The helmet front of a toy robot: a child lifts it by hand through 60° to uncover the face, and lit eyes must show through it when it is shut. Unlit, the face should stay dark.

Everything is measured from the ear axis. The head inside is a barrel about that axis, with a radius of 30.1 at the centre and side faces 32.1 out. Two ear caps, one a side, turn in the head and carry this part, which is glued to them; each offers a Ø14 shoulder on the axis, passing through the side at 35 out. Shut, the lower edge lies 43° below level. A chin on the head, up to 20 wide, stands out there from 28.4 to 14.5 below the axis and must stay free. So must the jaw behind it: from 14 below the axis down, the head is an upright round of radius 27.6, which stands out of the barrel at the front.

It sits at the top of a 1 kg toy that falls from 850 mm. Yearly need: 100,000.

Light has to pass and the part takes the first knock in a fall on the head, so it is moulded in smoked polycarbonate: tough, and dark until the LEDs are on.

The shape is half a barrel about the ear axis, so every point keeps its distance from the head as it swings. With a 1.8 mm wall and an outside 35 mm out at the ears, 1.1 mm stays free inside.

I end the half exactly on the axis. The mould then opens straight, without slides, and the ear seats become half-round notches, Ø14.1, in its edge. The visor slips in behind the ear caps after the head is closed, and is then glued to them; the open notches alone would let it slip out again. The side faces lean 0.5 mm in the first 10 mm, which is enough draft for release.

A notch in the lower edge, 43 mm wide and 9.7 mm high, lets the chin and the jaw through; it is the jaw that needs the width. The crown is stepped out by 0.6 mm at its two edges, as a styling line.

The part in CadQuery (millimetres):

```python
"""Visor. X is the ear axis; both edges lie on the plane XY, the lower one toward -Y. To stand shut on the head, it is turned about X until that edge lies 43 degrees below level."""

from math import copysign
import cadquery as cq

HELMET = [(35, 0), (34.5, 10), (33, 18), (29.5, 24), (22, 29.5), (12, 32.3), (0, 33)]  # x, radius
HELMET_CREASE = 0.6
VISOR_WALL = 1.8
VISOR_NOTCH = (21.5, 15, 9.7)
EAR_SHOULDER = 14


def grown(points, by):
    """A polygon with its sides moved out."""
    ahead, out = [*points[1:], points[0]], []
    way = copysign(1, sum(p[0] * q[1] - q[0] * p[1] for p, q in zip(points, ahead)))
    normals = [cq.Vector(q[1] - p[1], p[0] - q[0], 0).normalized() * way for p, q in zip(points, ahead)]
    for p, a, b in zip(points, [normals[-1], *normals], normals):
        shift = (a + b) * (by / (1 + a.dot(b)))
        out.append((p[0] + shift.x, p[1] + shift.y))
    return out


def above():
    return cq.Workplane("XY").box(200, 200, 100, centered=(True, True, False))


def flip(point):
    return (-point[0], point[1])


def helmet(inset, crease=0.0):
    """The barrel about the ears' axis that visor and head share."""
    end = HELMET[0][0] + 0.5
    barrel = [(end, -10), *HELMET[1:], *[(-x, r) for x, r in HELMET[-2:0:-1]], (-end, -10)]
    p = [(x, -r) for x, r in grown(barrel, -inset)[:7]]
    p[0] = (HELMET[0][0] - inset, 0)
    brow = (p[4][0] - crease / 2, p[4][1] - crease)

    profile = cq.Workplane("XZ").moveTo(*p[0]).lineTo(*p[1]).spline(p[2:5], includeCurrent=True)
    if crease:
        profile = profile.lineTo(*brow)
    profile = profile.threePointArc((p[6][0], p[6][1] - crease / 2), flip(brow))
    if crease:
        profile = profile.lineTo(*flip(p[4]))
    return (
        profile.spline([flip(q) for q in p[3:0:-1]], includeCurrent=True)
        .lineTo(*flip(p[0]))
        .close()
        .revolve(360, (0, 0, 0), (1, 0, 0))
    )


def visor_notches():
    wide, narrow, high = VISOR_NOTCH
    nose = (
        cq.Workplane("XZ")
        .workplane(offset=15)
        .polyline([(-wide - 0.7, -1), (wide + 0.7, -1), (narrow, high), (-narrow, high)])
        .close()
        .extrude(25)
    )
    ears = cq.Workplane("YZ").workplane(offset=-40).circle((EAR_SHOULDER + 0.1) / 2).extrude(80)
    return nose, ears


visor = helmet(0, HELMET_CREASE).intersect(above()).cut(helmet(VISOR_WALL))
for notch in visor_notches():
    visor = visor.cut(notch)

result = visor
```
